A hardened miniature rail, 14 mm wide and 5.2 mm thick, has to be bolted by its end to a sliding carriage. The rail cannot be tapped, so the screws need something to pull against on its far side.

The carriage has a 4.5 mm tongue under the rail and an upright plate against the rail's end. Take that end as zero. Two M3 × 14 screws come through tongue and rail at 3 and 9 mm, on the rail's centreline. The joint carries a small air cylinder's 55 N, which acts 21 mm to one side of the rail's centreline, reversing tens of times a minute, and must not work loose.

On your side of the rail a coil spring passes 6 mm above the surface, and comes down to 4.6 mm while a jam is cleared by hand. Behind the joint, fixed parts begin some 18 mm from zero. 600 a year, indoors.

Two loose nuts would each need a spanner in a tight place. One plate with both threads cannot turn and spreads the clamping over the rail. The screws still can, so both get medium-strength threadlocker and 1.2 N·m, which clamps with about 2 kN each. At a friction of 0.15 that holds 300 N per screw. The cylinder's 55 N at 21 mm, taken by two screws 6 mm apart, puts about 195 N on each.

It is laser cut from 4 mm stainless 304, and its two holes are tapped M3. Tongue and rail take 9.7 mm of the 14 mm screws, so 4.3 mm is left and the whole plate thickness is threaded. Four millimetres also stays below the spring: at its lowest it clears the plate by 0.6 mm and the screw ends, which stand 0.3 mm proud, by 0.3 mm.

The plate is 13.7 mm long and starts 0.3 mm from the carriage's upright, so the rail's end, not this plate, butts there and squares the joint. At 18 mm it is 2 mm wider than the rail on each side, which gives fingers something to hold while the screws are started. The two rear corners are rounded to 6 mm.

CAD program (OpenSCAD, mm):

```openscad
// Nut plate, drawn flat. The rail's end, zero in the brief, is at x = 60, and distances from it run toward -x.

$fn = 96;

RAIL_U = [-103, 60];
CARRIAGE_U = RAIL_U[1];
TONGUE_U = 46;
TONGUE_BOLTS = [51, 57];
NUT_PLATE_T = 4;
NUT_PLATE_HALF = 9;
CORNER_R = 6;
BOLT_R = 1.5;

module outline() {  // x runs along the rail, y across it
    difference() {
        hull() {
            for (side = [-1, 1])
                translate([TONGUE_U + CORNER_R, side * (NUT_PLATE_HALF - CORNER_R)])
                    circle(r = CORNER_R);
            translate([TONGUE_U + CORNER_R, -NUT_PLATE_HALF])
                square([CARRIAGE_U - 0.3 - TONGUE_U - CORNER_R, 2 * NUT_PLATE_HALF]);
        }
        for (u = TONGUE_BOLTS)
            translate([u, 0])
                circle(r = BOLT_R);
    }
}

linear_extrude(height = NUT_PLATE_T)
    outline();
```
